The cover closes the rear of a servo motor over its encoder and carries the encoder's upright receptacle; the motor must reach IP65. It seats on a round pad of 110 mm with a locating ring of 86 mm, 2 mm high, an O-ring in a groove between 91 and 96 mm, and four M3 threads at radius 51.5 mm, 35° above and below the horizontal on both sides. From the pad, the encoder needs 62 mm diameter for the first 6 mm and 46 mm up to 29 mm; its wires bend below and behind it, up to 36 mm from the pad and 38 mm from the shaft axis. The receptacle's axis is 20 mm behind the pad and its seat 62 mm above the shaft axis: flange 38.1 mm square, tail 28.6 mm by 10 mm, four M3 screws on a 29.36 mm square, reaching 6 mm in. Overall depth may be 45 mm. We need 5,000 a year.

A round cup with a square tower on one side would waste much metal if milled from solid, and 5,000 a year carries a die with one slide for the tower. A380 fills the walls of 3 to 4 mm.

The cup is 92 mm across and 39.7 mm deep, with a 3 mm end wall that leaves 36.7 mm inside for the wires. Its mouth is milled to 86.2 mm, 0.1 mm clear of the ring all round, and 3 mm deep over a ring of 2 mm, so the flat face seats first. A 4 mm rim of 110 mm covers the O-ring groove and takes the four 3.4 mm holes outside it, so these screws need no seal.

The tower is 40 mm wide. Its core leaves a boss in each corner for the M3 threads. They are blind and 7 mm deep, enough for the 6 mm of screw, and open no way into the cover.

CAD program (build123d, mm):

```python
"""Encoder cover, built rearward along the shaft's axis z, with y up; the pad's face is at z = 272."""

from math import cos, radians, sin, sqrt, tan
from build123d import *

LENGTH = 311.7
STOCK = 0.5  # on the machined faces of castings
DRAFT, BLEND = 1.5, 0.8
PAD_D, PAD_END = 110, 272
PAD_RING_D = 86
PAD_RING_H = 2
COVER_D, COVER_WALL, COVER_FLANGE_T, COVER_EDGE_R, COVER_PLAY = 92, 3, 4, 2.5, 0.2
COVER_SCREW_R, COVER_SCREW_ANGLES, COVER_THREAD = 51.5, (35, 145, 215, 325), 7
TOWER_W, TOWER_TOP, TOWER_AT, TOWER_HOLE, TOWER_BOSS = 40, 62, 292, 30, 6
SIGNAL = dict(flange=38.1, t=3.2, pitch=29.36, hole=3.4, d=31.75, high=19, tail_d=28.6, tail=10, pin=1.6, cup=5)  # size 20


def polar(radius, angle):
    return radius * cos(radians(angle)), radius * sin(radians(angle))


def turn(point, angle):
    c, s = polar(1, angle)
    return point[0] * c - point[1] * s, point[0] * s + point[1] * c


def around(radius, count, first=0):
    return [polar(radius, first + k * 360 / count) for k in range(count)]


def square(pitch):
    return around(pitch / sqrt(2), 4, 45)


def lean(height, angle=DRAFT):
    return height * tan(radians(angle))


def figure(corners, plane=Plane.XY):
    """A face through corners (x, y) or (x, y, fillet radius)."""
    with BuildSketch(plane) as sketch:
        with BuildLine():
            FilletPolyline(*[c[:2] for c in corners], radius=[c[2] if len(c) > 2 else 0 for c in corners], close=True)
        make_face()
    return sketch.sketch


def section(corners):
    """Half the section of a round piece, through corners (radius, z)."""
    return figure(corners, Plane.XZ)


def dots(points, diameter, z=0):
    with BuildSketch(Plane.XY.offset(z)) as sketch:
        with Locations(*points):
            Circle(diameter / 2)
    return sketch.sketch


def level(part, z):
    """The largest flat face at height z."""
    return part.faces().filter_by(Plane.XY).filter_by_position(Axis.Z, z - 0.01, z + 0.01).sort_by(SortBy.AREA)[-1]


COVER_SCREWS = [polar(COVER_SCREW_R, a) for a in COVER_SCREW_ANGLES]
TOWER = Plane(origin=(0, TOWER_TOP, TOWER_AT), x_dir=(0, 0, 1), z_dir=(0, 1, 0))
COVER_BORE = PAD_RING_D + COVER_PLAY
TOWER_CORE_L = 28


def tower_core():
    """The way for the wires, with a boss left in each corner."""
    reach, boss = TOWER_HOLE / 2 + 1, (SIGNAL["pitch"] - TOWER_BOSS) / 2
    corner = [(reach, boss, 1.5), (boss, boss, 2.5), (boss, reach, 1.5)]
    return figure([(*turn(c, 90 * k), c[2]) for k in range(4) for c in corner], TOWER.offset(2))


def cover_room():
    face, inner = PAD_END - STOCK, COVER_BORE / 2 - STOCK
    return section([(0, face), (inner, face), (inner - lean(LENGTH - face), LENGTH - COVER_WALL, 2), (0, LENGTH - COVER_WALL)])


def cover_casting():
    face = PAD_END - STOCK
    tower = TOWER_TOP + STOCK + lean(LENGTH - face, 1)
    with BuildPart() as part:
        # Cup, with a tower for the encoder receptacle
        with BuildSketch(Plane.XY.offset(face)) as plan:
            Circle(COVER_D / 2)
            Rectangle(TOWER_W, tower, align=(Align.CENTER, Align.MIN))
            fillet(plan.vertices().filter_by(lambda v: 10 < v.Y < TOWER_TOP), 2)
        extrude(amount=LENGTH - face, taper=1)
        fillet(part.faces().sort_by(Axis.Z)[-1].edges().filter_by(lambda e: e.center().Y < TOWER_TOP), COVER_EDGE_R)
        extrude(dots([(0, 0)], PAD_D, face), COVER_FLANGE_T + STOCK, taper=3)
        fillet(level(part, PAD_END + COVER_FLANGE_T).edges().sort_by(SortBy.LENGTH)[-2], BLEND)
        revolve(cover_room(), Axis.Z, mode=Mode.SUBTRACT)
        extrude(tower_core(), -TOWER_CORE_L, taper=2, mode=Mode.SUBTRACT)
    return part.part


with BuildPart() as part:
    add(cover_casting())
    split(bisect_by=Plane.XY.offset(PAD_END))
    split(bisect_by=TOWER, keep=Keep.BOTTOM)
    revolve(section([(0, PAD_END), (COVER_BORE / 2 + 0.5, PAD_END), (COVER_BORE / 2, PAD_END + 0.5),
                     (COVER_BORE / 2, PAD_END + PAD_RING_H + 1), (0, PAD_END + PAD_RING_H + 1)]), Axis.Z, mode=Mode.SUBTRACT)
    extrude(dots(COVER_SCREWS, 3.4, PAD_END), COVER_FLANGE_T, mode=Mode.SUBTRACT)
    with Locations(TOWER):
        with Locations(*square(SIGNAL["pitch"])):
            Hole(1.5, COVER_THREAD)

result = part.part
```
